Main shell of a 4U rack case for graphics cards: floor and sides. x from the middle, y from the rear, z from the underside; mm.

- Inner pieces 425.6 long stand between the sides; the lid rests at z 174; the front panel's bends start at y 647.
- Flush M3 side screws, y / z: rear panel 8 / 25, 85, 145; fan walls 627 / 13, 108.5 and 216, 239, 281, 294 / 52.5, 148; rail 536.5–605.5 by 23 / 118.4, 553–622 by 23 / 133.4; bar 313.5–382.5 by 23 / 21.75, 333–402 by 23 / 36.75.
- Flush M3 floor screws, x / y: 0, ±190 / 465, 509; −68, 50, 168 / 8; 0, ±140 / 642.
- Hold-down screws: y 400–469 by 23, sliding z 128–146.
- Plain M3 clearance holes, 3.4, six in each side, y / z: 48 / 142; 126 / 77, 140; 165 / 48; 498 / 147.5; 502 / 53.
- Lid screws M3: y 110, 350, 590, z 167.
- M4 nuts, 5.4 holes: y 639.5, z 22.5–154.5 by 44; y 45, 534, 614, z 16.
- Nine ATX standoffs, 5.4 barrel, corner x 189.5, y 26.27.
- Contents 18 kg; shell at most 4.5 kg; joints conduct to earth. 3,000 yearly.

One folded piece gives floor and sides without a joint to align. I use 1 mm galvanised DX51D. The blank is about 789 × 647 mm, so it weighs 4.0 kg; 1.5 mm sheet would weigh 6.0 and miss the limit. Bare zinc also makes the earth joints.

The sides stand 426 apart inside, which gives the inner pieces 0.2 mm a side. Each side turns inward at the top in a 10 mm ledge that stiffens it and seats the lid at 174. The shell stops at y = 647, where the front panel's bends begin.

The many holes suit a turret punch, followed by four bends. Countersinks for 5 mm heads are 0.7 deep in the 1 mm sheet, so the heads lie flush. The hold-down screws get upright slots 22 × 3.4. Lid threads are collars drawn inward, 1.1 high, because the sheet alone would hold only two turns of M3.

CAD program (CadQuery, mm):

```python
"""Body."""

import cadquery as cq

WIDTH, HEIGHT, DEPTH = 428, 174, 650  # the lid slides in between the ledges and the front panel's top flange
T, R = 1, 1  # sheet and inside bend radius
HEAVY_T = 1.5
BEND, HEAVY_BEND = R + T, 2 * HEAVY_T
INSIDE = WIDTH / 2 - T
LEDGE = 10
FLANGE_SCREW = 8
COLLAR_H = 1.1
CLEAR_M3 = 3.4
NUT_HOLE = 5.4
SINK_D, SINK_HOLE = 5, 3.6  # for undercut countersunk M3 screws
POST_D = 5.4  # barrel and hole of the wide M3 clinch standoffs, which seat a board round its 3.96 holes
STEP, RISE = 23, 15  # pitch of the holes and slots on which rail and bars are moved, and of their two rows
HOLD_Y, HOLD_Z, HOLD_SLOT = 400, 137, (22, 3.4)  # upright slots for the hold-down bar
SLIDE_HOLES = [(45, 16), (534, 16), (614, 16)]  # the rack's shelf angles, or slides to 32 high, carry the weight; the ears only locate the case
SIDE_HOLES = [(48, 142), (126, 140), (126, 77), (165, 48), (498, 147.5), (502, 53)]
CARD_TAB = 108.3
CARD_EDGE = 16.15
BOARD_T = 1.6
MODULE_Y = 15
ATX_X = 189.5
ATX_Y = MODULE_Y - T + 12.27
POSTS = [(ATX_X - x, ATX_Y + y) for x, first in ((0, 0), (124.46, 0), (281.94, 22.86)) for y in (first, 154.94, 227.33)]
RACK_U = 44.45
RACK_H = 4 * RACK_U - 0.8
EAR_SCREW_Y = 10.5
EAR_SCREW_Z = (-66, -22, 22, 66)
WALL_SCREW_Z = (10.5, 106)
WALL_AT = [(635, 2.5), (247, 42)]  # y, z; the middle wall is set for long cards and a narrow motherboard
WALL_SPARE_Y = (216, 281, 294)  # 281 sets fans 25 deep ahead of a full ATX board; 294 does so for fans 38 deep
SHELF_H = 10
SHELF_POSTS = [(x, y) for x in (-190, 0, 190) for y in (-22, 22)]
FOAM_T = 5
SQUEEZE = 0.5
RISER_Z = T + SHELF_H + FOAM_T - SQUEEZE + BOARD_T
BAR_SCREW = 7
SHELF_Y, RAIL_Y, BAR_Y = 487, 571, 371
RAIL_ROW = RISER_Z + CARD_TAB - BAR_SCREW
BAR_ROW = RISER_Z + CARD_EDGE + SQUEEZE - FOAM_T - BAR_SCREW
RAIL_SPARE = [(536.5, RAIL_ROW), (605.5, RAIL_ROW)] + [(553 + i * STEP, RAIL_ROW + RISE) for i in range(4)]
BAR_SPARE = [(313.5 + i * STEP, BAR_ROW) for i in range(2)] + [(333 + i * STEP, BAR_ROW + RISE) for i in range(4)]
REAR_SCREW_Z = (25, 85, 145)
LID_SCREW_Z = HEIGHT - 7
MODULE_X = 50
MODULE_SCREW_PITCH = 118
LID_SCREW_Y = (110, 350, 590)

# places on the sides, as y and z
SKIRT_TAPS = [(y, LID_SCREW_Z) for y in LID_SCREW_Y]
EAR_TAPS = [(DEPTH - EAR_SCREW_Y, RACK_H / 2 + z) for z in EAR_SCREW_Z]
NUTS = EAR_TAPS + SLIDE_HOLES
SIDE_SCREWS = {
    "walls": [(y - FLANGE_SCREW, at_z + z) for y, at_z in WALL_AT for z in WALL_SCREW_Z],
    "rail": [(RAIL_Y + s * STEP / 2, RAIL_ROW) for s in (-1, 1)],
    "bar": [(BAR_Y + s * STEP / 2, BAR_ROW) for s in (-1, 1)],
    "rear": [(FLANGE_SCREW, z) for z in REAR_SCREW_Z],
}
SIDE_SINKS = [p for group in SIDE_SCREWS.values() for p in group]
SIDE_SINKS += RAIL_SPARE + BAR_SPARE + [(y, WALL_AT[1][1] + z) for y in WALL_SPARE_Y for z in WALL_SCREW_Z]

# places on the floor, as x and y
FLOOR_SCREWS = {
    "shelf": [(x, SHELF_Y + y) for x, y in SHELF_POSTS],
    "rear": [(MODULE_X + i * MODULE_SCREW_PITCH, FLANGE_SCREW) for i in (-1, 0, 1)],
    "front": [(x, DEPTH - FLANGE_SCREW) for x in (-140, 0, 140)],
}
FLOOR_SINKS = [p for group in FLOOR_SCREWS.values() for p in group]


def side_plane(s, x):
    """Plane on a side, with its normal pointing out; local y is s * z."""
    return cq.Plane(origin=(s * x, 0, 0), xDir=(0, 1, 0), normal=(s, 0, 0))


def side_holes(places, d):
    """Cutter for round holes through both sides."""
    return cq.Workplane("YZ").pushPoints(places).circle(d / 2).extrude(WIDTH, both=True)


length = DEPTH - HEAVY_BEND
LOW = (True, False, False)

# bent sheet: floor, sides and ledges
inner = (
    cq.Workplane("XY", origin=(0, 0, T))
    .box(2 * INSIDE, length, HEIGHT - 2 * T, centered=LOW)
    .edges("|Y")
    .fillet(R)
)
opening = cq.Workplane("XY", origin=(0, 0, HEIGHT - BEND)).box(WIDTH - 2 * LEDGE, length, 2 * BEND, centered=LOW)
body = (
    cq.Workplane("XY")
    .box(WIDTH, length, HEIGHT, centered=LOW)
    .edges("|Y")
    .fillet(BEND)
    .cut(inner)
    .cut(opening)
)

# standoffs, hold-down slots and plain holes
body = body.cut(cq.Workplane("XY").pushPoints(POSTS).circle(POST_D / 2).extrude(T, both=True))
body = body.cut(
    cq.Workplane("YZ")
    .pushPoints([(HOLD_Y + i * STEP, HOLD_Z) for i in range(4)])
    .slot2D(*HOLD_SLOT, angle=90)
    .extrude(WIDTH, both=True)
)
body = body.cut(side_holes(SIDE_HOLES, CLEAR_M3)).cut(side_holes(NUTS, NUT_HOLE))

# countersunk holes, from the outside
body = (
    body.copyWorkplane(cq.Workplane("YX"))
    .pushPoints([(y, x) for x, y in FLOOR_SINKS])
    .cskHole(SINK_HOLE, SINK_D, 90, depth=2 * T)
)
for s in (-1, 1):
    body = (
        body.copyWorkplane(cq.Workplane(side_plane(s, WIDTH / 2)))
        .pushPoints([(y, s * z) for y, z in SIDE_SINKS])
        .cskHole(SINK_HOLE, SINK_D, 90, depth=2 * T)
    )

# tapped collars, drawn out of the sheet's far face
for s in (-1, 1):
    body = body.union(
        cq.Workplane(side_plane(s, INSIDE))
        .pushPoints([(y, s * z) for y, z in SKIRT_TAPS])
        .circle((3 + T) / 2)
        .extrude(-COLLAR_H)
    )
body = body.cut(side_holes(SKIRT_TAPS, 3))

result = body
```
